A gear case in a robot wrist is closed by a flat cover, and the joint between them must hold grease in and splashes out. Origin: on the larger end's centre, x away from the smaller end.
- The opening follows two circles joined by tangents: radius 103 mm at x 0 and 53 mm at x −205. Round the large end it is bored out to radius 105.5 mm. The rim's outside follows radii of 119 and 69 mm about the same centres, so the rim is 16 mm wide, and 13.5 mm round the large end.
- Cover and rim are flat, with no stop between them. Once screwed down, they are to stay 0.4 mm apart.
- Ten M6 screws run 7 mm inside the rim's outer edge: at ±35° and ±104° round the large end, ±104° and ±150° round the small end, and a pair midway between the ends.
- Two 6 mm dowels stand at x 112 and x −267, y 0.
- The case is filled with mineral grease at little pressure and runs warm.
- It is renewed whenever the cover comes off. 1,500 a year for new robots.

The gap is to be 0.4 mm, so the free choice is how much to squeeze. Sheet of 0.5 mm is pressed by a fifth, enough to follow two machined faces. Only the rubber holds that gap, though: ten M6 screws at their full 8 N m would load its 130 cm² with about 5 N/mm² and could push it out of the joint. So once the cover lies on the sheet, each screw is tightened crosswise by only a tenth of a turn, which is 0.1 mm at 1 mm pitch, and never beyond 8 N m. Locking compound keeps it there.

NBR resists mineral grease and is sold as sheet. A steel-rule die cuts rim, opening and holes in one stroke, which keeps a part that is thrown away at each service cheap.

The gasket is 14 mm wide, measured inwards from the rim's outer edge. Round the large end it stands 0.5 mm into the opening, which harms nothing; elsewhere it ends 2 mm short of it. All twelve holes are 6.6 mm, for screws and dowels alike. The thin sheet then drops over the dowels without tearing, and they hold it in place while the cover goes on. Beside each hole 3.7 mm of rubber remains towards the grease and towards the outside; round the large end 3.2 mm of that is clamped on the grease's side.

The model, in FreeCAD:

```python
"""A5 cover gasket."""

import math
import FreeCAD as App
import Part
from FreeCAD import Vector

CLEAR = {3: 3.4, 4: 4.5, 5: 5.5, 6: 6.6, 8: 9, 10: 11, 12: 13.5, 16: 17.5, 20: 22}  # ISO 273 medium


def polar(radius, degrees):
    angle = math.radians(degrees)
    return Vector(radius * math.cos(angle), radius * math.sin(angle), 0)


def both(size):
    return -size, size


A5_CROSS, A6_CROSS = -205, -190  # the cross shafts, behind the wrist centre
CASE_RIM = 14
GEAR_CASES = {5: ((0, 105), (A5_CROSS, 55)), 6: ((0, 55), (A6_CROSS, 55))}  # x and radius of each end of the gasket's opening; the functions below call this x "y"
GASKET_THICK = 0.5


def cover_dowels(axis):
    (_, front), (back, rear) = GEAR_CASES[axis]
    return [Vector(y, 0, 0) for y in (front + CASE_RIM / 2, back - rear - CASE_RIM / 2)]


def cover_bolts(axis):
    (_, front), (back, rear) = GEAR_CASES[axis]
    slant = math.degrees(math.asin((front - rear) / -back))
    ends = [(0, front, angle) for angle in (35, 90 + slant)] + [(back / 2, (front + rear) / 2, 90 + slant), (back, rear, 90 + slant), (back, rear, 150)]
    return [Vector(y, 0, 0) + polar(radius + CASE_RIM / 2, side * angle) for y, radius, angle in ends for side in both(1)]


def two_circles(first, second, grow=0):
    """The face round two circles (x, radius) on the x axis, the first to the right."""
    (x1, r1), (x2, r2) = ((x, radius + grow) for x, radius in (first, second))
    angle = 90 + math.degrees(math.asin((r1 - r2) / (x1 - x2)))
    (a, b), (c, d) = ([Vector(x, 0, 0) + polar(radius, side * angle) for side in both(1)] for x, radius in ((x1, r1), (x2, r2)))
    edges = [
        Part.Arc(a, Vector(x1 + r1, 0, 0), b).toShape(),
        Part.LineSegment(b, d).toShape(),
        Part.Arc(d, Vector(x2 - r2, 0, 0), c).toShape(),
        Part.LineSegment(c, a).toShape(),
    ]
    return Part.Face(Part.Wire(edges))


def cover_outline(axis):
    return two_circles(*GEAR_CASES[axis], CASE_RIM)


def gasket_holes(axis):
    return [Part.makeCylinder(CLEAR[6] / 2, GASKET_THICK + 2, place + Vector(0, 0, -1)) for place in cover_bolts(axis) + cover_dowels(axis)]


axis = 5

plate = cover_outline(axis).extrude(Vector(0, 0, GASKET_THICK))
opening = two_circles(*GEAR_CASES[axis]).extrude(Vector(0, 0, GASKET_THICK))
rim = plate.cut(opening)

result = rim.cut(gasket_holes(axis))
Part.show(result)
```
